- The end wall of a small electrical cabinet, which also carries the hinges of its door.
- Datum: the middle of the wall, x toward the machine, y up, seen from inside.
- It closes an opening of 193.6 x 197.6 mm between floor, roof and back wall of 1.2 mm sheet, and is joined to them for good. The door's side is open but for a 14 mm lip at top and bottom. The end wall's outside lies level with the ends of those sheets.
- Mains inlet IEC C14: body 27.6 x 47.6 mm at (0, −40), M3 screws at x ±20 on the same height.
- Cable gland M12 at (50, −40).
- Two steel hinge halves are welded outside at x −96 to −90, y −80 to −60 and 40 to 60. The door weighs 1 kg and is 400 mm wide.
- Indoors. Thirty cabinets a year.

A flat 1.2 mm sheet would have only its edge to weld and would drum. So the wall is a shallow pan: four flanges, 14 mm deep, are folded inward. Three lie against the neighbouring walls, where spot welds go through two flat sheets; the fourth stiffens the door's side.

The door pulls with about 10 N × 0.2 m = 2 N m. Over hinges 120 mm apart that is some 17 N each. They sit at the edge, where that flange stiffens the sheet.

DC01 folds cleanly at a 1.2 mm inner radius and welds well. The corners stay open, so the four folds need no corner welding. The laser cuts the inlet's opening, 28 x 48 mm, the gland's 12.2 mm hole and two 3.4 mm screw holes before folding. Powder coating follows after welding, so that the welds are covered too.

CAD program (build123d, mm):

```python
"""Cabinet far end."""

import math
from typing import NamedTuple
from build123d import *

UP = (0, 0, 1)
DOWN = (0, 0, -1)
RIGHT = (1, 0, 0)
CUT = Mode.SUBTRACT
PITCH = {3: 0.5, 4: 0.7, 5: 0.8, 6: 1, 8: 1.25, 12: 1.75}
CLEARANCE = {3: 3.4, 4: 4.5, 5: 5.5, 6: 6.6, 10: 11, 12: 13.5}
REAM_STOCK = 0.2


class Holes(NamedTuple):
    """A row of a hole table. The holes start at `level`, go along `way`, and `at` holds their other two coordinates."""
    kind: str  # drill, ream, tap, or bore (flat-bottomed or large)
    d: float
    at: list
    level: float
    depth: float
    way: tuple = DOWN
    blind: bool = False
    pitch: float = 0  # fine threads only
    sink: float = 0  # diameter of a 90 degree countersink

    def mouths(self):
        axis = [abs(v) for v in self.way].index(1)
        return [(*p[:axis], self.level, *p[axis:]) for p in self.at]

    def thread_pitch(self):
        return self.pitch or PITCH[self.d]

    def drill_d(self):
        if self.kind == "tap":
            return round(self.d - self.thread_pitch() + 0.01, 1)
        return round(self.d - REAM_STOCK, 1) if self.kind == "ream" else self.d

    def drill_depth(self, jig=False):
        if self.blind and self.kind == "tap":
            return self.depth + 2 * self.thread_pitch()
        return self.depth + (self.blind and self.kind == "ream" and not jig)


def grid(xs, ys):
    return [(x, y) for y in ys for x in xs]


def shifted(points, by, sign=1):
    return [(x + sign * by[0], y + sign * by[1]) for x, y in points]


SHEET_T, SHEET_R = 1.2, 1.2
CABINET_X = (-207, -11)
CABINET_Z = (3, 203)
LIP = 14
CABINET_D, CABINET_H = CABINET_X[1] - CABINET_X[0], CABINET_Z[1] - CABINET_Z[0]
FAR_GLAND = (50, -40)
INLET_AT = (0, -40)
INLET = (28, 48)


def facing(at, way=UP):
    """The place whose z axis points along `way`."""
    x_dir = RIGHT if way in (UP, DOWN) else tuple(Vector(*UP).cross(Vector(*way)))
    return Location(Plane(origin=at, x_dir=x_dir, z_dir=way))


def block(x, y, z, mode=Mode.ADD):
    """A box between the pairs x, y and z; a single size stands centred."""
    spans = [s if isinstance(s, tuple) else (-s / 2, s / 2) for s in (x, y, z)]
    with Locations(tuple(sum(s) / 2 for s in spans)):
        Box(*(abs(b - a) for a, b in spans), mode=mode)


def slab(w, h, r, start, end, at=(0, 0), mode=Mode.ADD):
    """A rounded rectangle, extruded along z."""
    with BuildSketch(Plane(origin=(*at, start))) as outline:
        RectangleRounded(w, h, r)
    extrude(outline.sketch, end - start, mode=mode)


def section(outside, inside=None):
    """The half section of a turned piece, from its (r, z) lines."""
    inside = inside or [(0, outside[0][1]), (0, outside[-1][1])]
    points = [*outside, *inside[::-1]]
    with BuildSketch(Plane.XZ) as half:
        Polygon(*(p for k, p in enumerate(points) if math.dist(p, points[k - 1]) > 1e-6), align=None)
    return half.sketch


def drill(*table, jig=False):
    """Cuts a hole table. Threads stand at their major diameter; blind holes end in the drill's point."""
    point = 118 if jig else 140
    for row in table:
        r, core, deep = row.d / 2, row.drill_d() / 2, row.drill_depth(jig)
        mouth = row.sink / 2 - r if row.sink else 0.3 * (row.kind == "ream")
        line = [(r + mouth, 0), (r, mouth), (r, row.depth)]
        if row.blind and row.kind != "bore":
            line += [(core, row.depth), (core, deep), (0, deep + core / math.tan(math.radians(point / 2)))]
        with BuildPart() as cutter:
            revolve(section(line), Axis.Z)
        for place in row.mouths():
            add(facing(place, row.way) * cutter.part, mode=CUT)


def flange(start, end, height, t=SHEET_T, r=SHEET_R):
    """Folds a flange up from the edge start to end of a sheet that lies on z = 0, to the left of that edge."""
    along = Vector(*end) - Vector(*start)
    with BuildSketch(Plane(origin=end, x_dir=along.normalized().cross(Vector(*UP)), z_dir=-along.normalized())) as profile:
        with Locations((0, r + t)):
            Circle(r + t)
            Circle(r, mode=CUT)
            Rectangle(r + t, r + t, align=(Align.MIN, Align.MAX), mode=Mode.INTERSECT)
        with Locations((r, r + t)):
            Rectangle(t, height - r - t, align=(Align.MIN, Align.MIN))
    extrude(profile.sketch, along.length)


def pan(w, h, height):
    """A sheet w x h outside, with four flanges and open corners."""
    x, y = w / 2 - SHEET_T - SHEET_R, h / 2 - SHEET_T - SHEET_R
    block(2 * x, 2 * y, (0, SHEET_T))
    corners = [(-x, -y), (x, -y), (x, y), (-x, y)]
    for start, end in zip(corners, corners[1:] + corners[:1]):
        flange(start, end, height)


END_PAN = (CABINET_D - 2 * SHEET_T, CABINET_H - 2 * SHEET_T, LIP)
INLET_SCREWS = shifted(grid((-20, 20), (0,)), INLET_AT)

with BuildPart() as end:
    pan(*END_PAN)
    slab(*INLET, 2, 0, SHEET_T, INLET_AT, CUT)  # IEC C14 inlet
    drill(Holes("drill", 12.2, [FAR_GLAND], SHEET_T, SHEET_T), Holes("drill", CLEARANCE[3], INLET_SCREWS, SHEET_T, SHEET_T))

result = end.part
```
